The front edge of a pull-out wine shelf is what the owner sees and takes hold of. It also stops bottles from sliding off.

- Joins the front ends of nine beech sticks: seven 30 wide at 55.5 pitch, and two 42 wide centred 231 either side of the middle.
- Each stick ends in a tongue 7 thick, whose underside is 5 above the shelf's underside. Tongue tips are 9 behind the cabinet's front face, shoulders 16 behind it.
- Nothing may stand in front of the cabinet's face.
- Bottles' undersides lie 8 above the shelf's underside; the strip must rise at least 15 above them.
- Shelf guides leave 505.6 between them.
- Pull up to 60 N. Damp air at 5 to 18 °C, and the shelf's width must not change with it.
- It should look and feel like furniture. 100,000 a year.

Beech matches the sticks and feels right in the hand. The grain runs along the strip, because wood hardly moves in that direction: the 504 mm length holds the shelf's width, with 0.8 mm to spare at each guide.

The section is 14 × 27 mm. It stands 19 mm above the bottles' undersides and ends 2 mm behind the cabinet's face. The two front edges are chamfered 1.5 mm for the fingers.

A single groove, 7 × 7 mm, runs the whole length of the back and takes all nine tongues. One pass of a cutter makes it, with no separate mortises to place. It leaves 7 mm of wood in front. The tongues are 294 mm wide in total, so 60 N over their upper and lower faces is under 0.02 MPa in the glue.

The strip is planed, cut to length, grooved and varnished, with the glue faces masked.

The part in CadQuery (millimetres):

```python
"""Front strip."""

import cadquery as cq

SHELF_W = 504
SHELF_FRONT = 2
STRIP_T, STRIP_H, EASE, TONGUE, TONGUE_Z = 14, 27, 1.5, 7, 5
SLAT_T = 12

groove = (
    cq.Workplane("XY", origin=(0, SHELF_FRONT + STRIP_T - TONGUE, TONGUE_Z))
    .box(SHELF_W, TONGUE, SLAT_T - TONGUE_Z, centered=(True, False, False))
)

strip = (
    cq.Workplane("XY", origin=(0, SHELF_FRONT, 0))
    .box(SHELF_W, STRIP_T, STRIP_H, centered=(True, False, False))
    .faces("<Y")
    .edges("|X")
    .chamfer(EASE)
    .cut(groove)
)

result = strip
```
